Users unlock a telescopic ladder by pushing two thumb pieces toward the middle of the rung; this is one of them. It moves a steel pin inside the rung, and its place shows whether the joint is locked.

Lengths are from the rung's end:
- The pin is 10 mm in diameter and lies along the rung, its axis 19 mm behind the front face. A 7 mm hole crosses it from front to back, at 17 mm when at rest, 12.5 when locked and 20.5 when released.
- The front face has a slot 8.4 mm high with round ends, from 8.1 to 28.5 mm. Its centre is 12 mm above the rung's underside; the rung is 27 mm high.
- The piece must end the inward travel at the released position.
- Spring force is up to 13 N, plus friction.
- It must be fitted from the front, with no tools or loose fasteners.
- Wet or gloved hands; outdoors.
- 700,000 a year.

A pad and a stem in one moulding of PA6-GF30 need no fastener. The pad is 32 × 16 × 8 mm and stays within the rung's height. It rises in ridged steps at its outer end, where the thumb pushes inward, and slopes down behind. It is cored from the back to keep the walls thin.

The stem's root is an oblong key, 12 × 8 mm, which can't turn in the 8.4 mm slot. It reaches 8 mm inward of the stem's axis, so at release its end is at 20.5 + 8 = 28.5 mm and meets the end of the slot. That is the inward stop.

Beyond the key, a shoulder rests on the pin and a 6.8 mm stem goes through its hole. A 1.3 mm slit lets the stem close while two barbs, 7.9 mm across, pass the 7 mm hole and spring out behind the pin. The pad's back runs 0.2 mm clear of the rung.

The part in FreeCAD (millimetres):

```python
"""Slider. Its back on z = 0 and its stem down the z axis; the thumb pushes on the ridged step."""

import math

import FreeCAD as App
import Part
from FreeCAD import Vector

DRAFT = 0.75
RUNG_W = 38
PIN_D = 10
STEM_AT, STEM_D, STEM_HOLE, STEM_BARB, STEM_SPLIT = 17, 8, 7, 0.45, 1.3
KEY_L, KEY_DEPTH = 12, 10  # the stem's oblong root, which can't turn in the slot
SLIDER_AT, SLIDER_L, SLIDER_W, SLIDER_H, SLIDER_PLAY = 7, 32, 16, 8, 0.2
SLIDER_SIDE = [(0, 0), (0, 2), (2.5, 2.2), (3, 3.8), (5, 4), (5.5, 5.8), (7.5, 6), (8.5, SLIDER_H), (11, SLIDER_H), (SLIDER_L, 4.5), (SLIDER_L, 0)]
STEM_SHOULDER = (PIN_D - RUNG_W) / 2 - SLIDER_PLAY


def rounded_rect(length, width, radius, centre):
    x, y = length / 2 - radius, width / 2 - radius
    corners = [(x, y), (-x, y), (-x, -y), (x, -y)]
    arcs = [
        Part.makeCircle(radius, centre + Vector(cx, cy, 0), Vector(0, 0, 1), 90 * i, 90 * (i + 1))
        for i, (cx, cy) in enumerate(corners)
    ]
    edges = []
    for arc, following in zip(arcs, arcs[1:] + arcs[:1]):
        edges += [arc, Part.makeLine(arc.Vertexes[-1].Point, following.Vertexes[0].Point)]
    return Part.Wire(edges)


def tapered_block(length, width, radius, height, taper, centre):
    inset = height * math.tan(math.radians(taper))
    bottom = rounded_rect(length, width, radius, centre)
    top = rounded_rect(length - 2 * inset, width - 2 * inset, radius - inset, centre + Vector(0, 0, height))
    return Part.makeLoft([bottom, top], True, True)


def key_outline(radius, z):
    run = KEY_L - STEM_D
    return Part.Wire([
        Part.Arc(Vector(run, -radius, z), Vector(run + radius, 0, z), Vector(run, radius, z)).toShape(),
        Part.LineSegment(Vector(run, radius, z), Vector(0, radius, z)).toShape(),
        Part.Arc(Vector(0, radius, z), Vector(-radius, 0, z), Vector(0, -radius, z)).toShape(),
        Part.LineSegment(Vector(0, -radius, z), Vector(run, -radius, z)).toShape(),
    ])


start = SLIDER_AT - STEM_AT
(crest, _), (_, tail) = SLIDER_SIDE[-3:-1]
slope = App.Placement(
    Vector(start + crest, 0, SLIDER_H + 0.1),
    App.Rotation(
        Vector(0, 1, 0),
        Vector(SLIDER_H - tail, 0, SLIDER_L - crest),
        Vector(SLIDER_L - crest, 0, tail - SLIDER_H),
        "ZXY",
    ),
)

side = [Vector(start + x, -SLIDER_W, z) for x, z in SLIDER_SIDE]
profile = Part.Face(Part.makePolygon(side + side[:1])).extrude(Vector(0, 2 * SLIDER_W, 0))

crown = Part.Face(
    rounded_rect(SLIDER_W + 0.2, 3 * SLIDER_H, 4, Vector(0, -3 * SLIDER_H / 2, -SLIDER_L))
).extrude(Vector(0, 0, 2 * SLIDER_L))
crown.Placement = slope

slider = tapered_block(SLIDER_L, SLIDER_W, 2.5, SLIDER_H, 3, Vector(start + SLIDER_L / 2, 0, 0))
slider = slider.common(profile).common(crown)

# cored behind
core = tapered_block(
    SLIDER_L - 6.5, SLIDER_W - 4.5, 1.5, SLIDER_H, 3, Vector(start + 4 + (SLIDER_L - 6.5) / 2, 0, 0)
)
core = core.common(profile.translated(Vector(0, 0, -2.5)))
slider = slider.cut(core)

# The split stem rides in the slot on its key and snaps through the pin
root_h = SLIDER_H - 2.4
root_top = STEM_D / 2 + root_h * math.tan(math.radians(DRAFT))
key_root = Part.makeLoft([key_outline(STEM_D / 2, 0), key_outline(root_top, root_h)], True, True)
key_shank = Part.Face(key_outline(STEM_D / 2, 0)).extrude(Vector(0, 0, -KEY_DEPTH))

stem = Part.makeCylinder(STEM_D / 2, -STEM_SHOULDER - KEY_DEPTH, Vector(0, 0, STEM_SHOULDER))
tip = Part.makeCylinder(STEM_HOLE / 2 - 0.1, PIN_D + 2, Vector(0, 0, STEM_SHOULDER - (PIN_D + 2)))

barb_z, barb_h = STEM_SHOULDER - PIN_D + 1.2, 3.2
barb_top = STEM_HOLE / 2 + STEM_BARB
barb_end = barb_top - barb_h / math.tan(math.radians(72))
barb = Part.Face(Part.makePolygon([
    Vector(-0.9, -barb_end, barb_z - barb_h),
    Vector(-0.9, barb_end, barb_z - barb_h),
    Vector(-0.9, barb_top, barb_z),
    Vector(-0.9, -barb_top, barb_z),
    Vector(-0.9, -barb_end, barb_z - barb_h),
])).extrude(Vector(1.8, 0, 0))

split = Part.makeBox(
    KEY_L + 0.4,
    STEM_SPLIT,
    RUNG_W,
    Vector((KEY_L - STEM_D) / 2 - (KEY_L + 0.4) / 2, -STEM_SPLIT / 2, 3.3 - RUNG_W),
)

result = slider.fuse(key_root).fuse(key_shank).fuse(stem).fuse(tip).fuse(barb).cut(split)
Part.show(result)
```
